- Holds five units between a tank frame and a firewall 409 mm behind it. 30 needed a year.
- Datum: x aft from the tank frame's rear face, y to starboard from the centre, z up from the longerons' top faces.
- Bonded onto two longerons, 20 mm wide, centred at y ±183.
- Units, each on four M4 screws with a locking patch, through 3 mm feet (centre; screw pattern):
  - engine controller: 185.5, 100; 142 x 74
  - fuel valve: 75.5, -90; 52 x 20
  - fuel pump: 190.5, -90; 122 x 28
  - fuel filter: 325.5, -90; 82 x 24
  - radar altimeter: 275.5, -12; 112 x 54. It looks straight down.
- Tank outlet and firewall union lie at y -90, z 28. The fuel units' own axis is 24 mm above their feet.
- The tank's vent hose, 12 mm thick, runs down through the tray at 60.5, -143.
- Total 1.5 kg at 2.5 g in flight and 4.1 g on landing (4300 N on each main wheel at 280 kg, with the wing still carrying the weight), with engine vibration and petrol vapour.

The fuel line must run straight, and the units' axis is 24 mm above their feet while the pipes are at 28. That fixes a 4 mm plate lying directly on the longerons. I use 6061-T6, cut by laser and tapped. Four millimetres also gives an M4 screw a full diameter of thread, so no nuts are needed below.

The load is only 1.5 x 9.81 x 4.1 = 60 N, so weight matters more than strength. The plate is 360 x 386 mm, and seven windows remove about half of it, leaving 0.75 kg. One of them, 80 x 56, is the altimeter's view. The others leave strips under the screw rows, 27 mm wide beneath the controller. All windows stop 5 mm or more inside the longerons, so the full 20 mm bond width remains on both sides.

The part in OpenSCAD (millimetres):

```openscad
// Engine tray. Here x is 2714.5 more than in the brief, and z = 0 is the middle of the plate's thickness, 2 above the longerons.

$fn = 96;
eps = 0.01;

LONGERON = 20;
LONGERON_Y = 183;
SHELF_T = 4;
FUEL_Y = -90;
FOOT = 12;

// length, width, [x, y]
TRAY_UNITS = [
    [130, 90, [2900, 100]],     // Engine controller
    [40, 36, [2790, FUEL_Y]],   // Fuel valve
    [110, 44, [2905, FUEL_Y]],  // Fuel pump
    [70, 40, [3040, FUEL_Y]],   // Fuel filter
    [100, 70, [2990, -12]]      // Altimeter
];

function both(value) = [-value, value];

function unit_holes(length, width) =
    [for (x = both((length + FOOT) / 2), y = both(width / 2 - 8)) [x, y]];

function unit_screws(units) =
    [for (unit = units, d = unit_holes(unit[0], unit[1])) unit[2] + d];

// Round holes in a sketch.
module holes(diameter, points) {
    for (p = points)
        translate(p)
            circle(d = diameter);
}

// A rounded rectangle between two values on each axis, in a sketch.
module window(xs, ys, radius) {
    translate([xs[0] + radius, ys[0] + radius])
        offset(r = radius)
            square([xs[1] - xs[0] - 2 * radius, ys[1] - ys[0] - 2 * radius]);
}

module tray() {
    difference() {
        linear_extrude(height = SHELF_T, center = true)
            window([2740, 3100], both(LONGERON_Y + LONGERON / 2), 8);

        linear_extrude(height = SHELF_T + 2 * eps, center = true) {
            holes(4, unit_screws(TRAY_UNITS));
            window([2755, 2920], [-60, 50], 15);
            window([2755, 2905], [-168, -118], 15);
            window([2920, 3085], [-168, -118], 15);
            window([2755, 2815], [62, 168], 15);
            window([2950, 3030], [-40, 16], 10);
            window([2842, 2958], [62, 168], 15);
            window([2985, 3085], [32, 168], 15);
        }
    }
}

tray();
```
